Design the floor of an outdoor meter box. Most cables enter through it, and any water that gets in must leave by it. Sizes in mm, from the inside of the back wall, the centre line and the box's underside.

- Side walls: inner faces 301 apart, stepping in from depth 108 to 295 apart, and ending at depth 128.
- Each side wall has two dimples, 0.3 high, at depths 18 and 89 and height 8.
- Three conduits on the centre line and 97 either side, depth 52. Holes of 44, 50, 63 or 75 are opened on site.
- One 22 hole and one 6.4 hole, also opened on site.
- Other conduits enter the sides (height 54, depth 52) and the back (on centre, height 57). Their locknuts reach 46 from their centres.
- Closed entries resist a 45 N push.
- Yearly need: 20,000.

The floor needs upturned edges, to be welded at the sides and to stiffen it between three large entries. I make it from 1.5 mm galvanised steel in a progressive die, which also lances the entries, and fold the ends on the brake.

The side flanges are 300.4 mm apart outside, so they just meet the 0.3 mm dimples. They stop at depth 106, before the walls step in. The front lip is 294 mm wide and passes between the stepped edges.

Flanges 12.5 mm high would foul the locknuts of the side conduits, which come down to 54 - 46 = 8 mm. I dip the side flanges to 7 mm there, and the back flange at its middle.

The back corners are cut open to drain.

Each large entry has four circles held by pairs of ties, 8 mm wide outside down to 5 mm inside. The installer stops at the ring he needs. The small discs hang on one tie. The push is to be tested.

The part in build123d (millimetres):

```python
"""Bottom."""

from math import radians, tan
from build123d import *

T, BEND_R = 1.5, 1.5
WIDTH = 304
DEPTH = 128
JOG = 3
NEST = 0.3  # play at each side wall
FLANGE, FLANGE_FROM, FLANGE_TO, FLANGE_GAP = 12.5, 6.5, 106, 0.5
SCALLOP_R, SCALLOP_DIP = 70, 5.5
KO_CUT, KO_TILT = 0.05, 2  # paint seals the cuts
KO_RINGS = [  # diameter, ties from and to, and each half's fold and tilt; the halves are tilted where they were stepped
    (75, (-6.8, 1.2), (-6.8, KO_TILT), (1.2, KO_TILT)),
    (63, (-4.1, 2.9), (-6.8, KO_TILT), (2.9, 0)),
    (50, (-1.4, 4.6), (-6.8, KO_TILT), (4.6, 3)),
    (44, (-0.4, 4.6), (-8.5, 0), (6.3, 0))]
KO_SIDE = (52, 54)
KO_FLOOR = [(x, -52) for x in (-97, 0, 97)]
KO_SMALL = [(22, 10.6, 2.5, (-47.5, -19)), (6.4, 2.9, 6, (136.5, -12))]  # trade size 1/2, and for the earth wire: diameter, fold of its one tie, tilt, place
LIP = (WIDTH - T) / 2 - JOG
M = T / 2


def channel(start, end, height):
    return [(start + M, height), (start + M, M), (end - M, M), (end - M, height)]


BOTTOM_ACROSS, BOTTOM_ALONG = channel(T + NEST - WIDTH / 2, WIDTH / 2 - T - NEST, FLANGE), channel(-DEPTH, 0, FLANGE)
BOTTOM_HALF, BACK_FLANGE_HALF = LIP - M - FLANGE_GAP, WIDTH / 2 - T - FLANGE_FROM
UP = (Align.CENTER, Align.CENTER, Align.MIN)


def bent(line, plane, length, t=T, r=BEND_R):
    """Sheet bent along a middle line."""
    with BuildSketch(plane) as section:
        with BuildLine():
            FilletPolyline(*line, radius=r + t / 2)
        trace(line_width=t)
    extrude(section.sketch, length, dir=plane.z_dir)


def rectangle(x0, x1, y0, y1):
    return [(x0, y0), (x1, y0), (x1, y1), (x0, y1)]


def tilted(folds, end):
    """The face of a sheet that takes a new tilt at each fold."""
    points = [(next(iter(folds)), 0)]
    for (x, tilt), to in zip(folds.items(), [*folds, end][1:]):
        points.append((to, points[-1][1] + abs(to - x) * tan(radians(tilt))))
    return points


def lanced(place, d, ties, left, right):
    """A disc cut free but for its ties."""
    face = tilted(left, -d)[::-1] + tilted(right, d)
    with BuildPart(mode=Mode.PRIVATE) as disc:
        with BuildSketch(Plane.XZ):
            Polygon(*face, *[(x, z - T) for x, z in face[::-1]], align=None)
        extrude(amount=d, both=True)
        with BuildSketch():
            Polygon(*rectangle(*ties, -d, d), align=None)
            Circle(d / 2, mode=Mode.INTERSECT)
            Circle(d / 2 - KO_CUT)
        extrude(amount=2 * T, both=True, mode=Mode.INTERSECT)
    with Locations(place):
        Cylinder(d / 2, 4 * T, mode=Mode.SUBTRACT)
        add(disc.part)


def knockout(place):
    left, right = {}, {}
    for d, ties, (left_fold, left_tilt), (right_fold, right_tilt) in KO_RINGS:
        left[left_fold], right[right_fold] = left_tilt, right_tilt
        lanced(place, d, ties, left, right)


with BuildPart() as bottom:
    bent(BOTTOM_ALONG, Plane.YZ.offset(-BOTTOM_HALF), 2 * BOTTOM_HALF)
    with Locations(*[(s * (BACK_FLANGE_HALF + FLANGE_FROM / 2), 0) for s in (-1, 1)]):  # drains at the back corners
        Box(FLANGE_FROM, 2 * (T + BEND_R + FLANGE_GAP), FLANGE, align=UP, mode=Mode.SUBTRACT)
    bent(BOTTOM_ACROSS, Plane.XZ.offset(FLANGE_FROM), FLANGE_TO - FLANGE_FROM)
    with Locations((0, -KO_SIDE[0], FLANGE - SCALLOP_DIP + SCALLOP_R)):  # room for conduit locknuts
        Cylinder(SCALLOP_R, WIDTH, rotation=(0, 90, 0), mode=Mode.SUBTRACT)
    with Locations((0, 0, FLANGE - SCALLOP_DIP + SCALLOP_R)):
        Cylinder(SCALLOP_R, 4 * T, rotation=(90, 0, 0), mode=Mode.SUBTRACT)
    for x, y in KO_FLOOR:
        knockout(Pos(x, y, T))
    for d, fold, tilt, (x, y) in KO_SMALL:
        lanced(Pos(x, y, T), d, (-d, -fold), {-d / 2: 0}, {-fold: tilt})

result = bottom.part
```
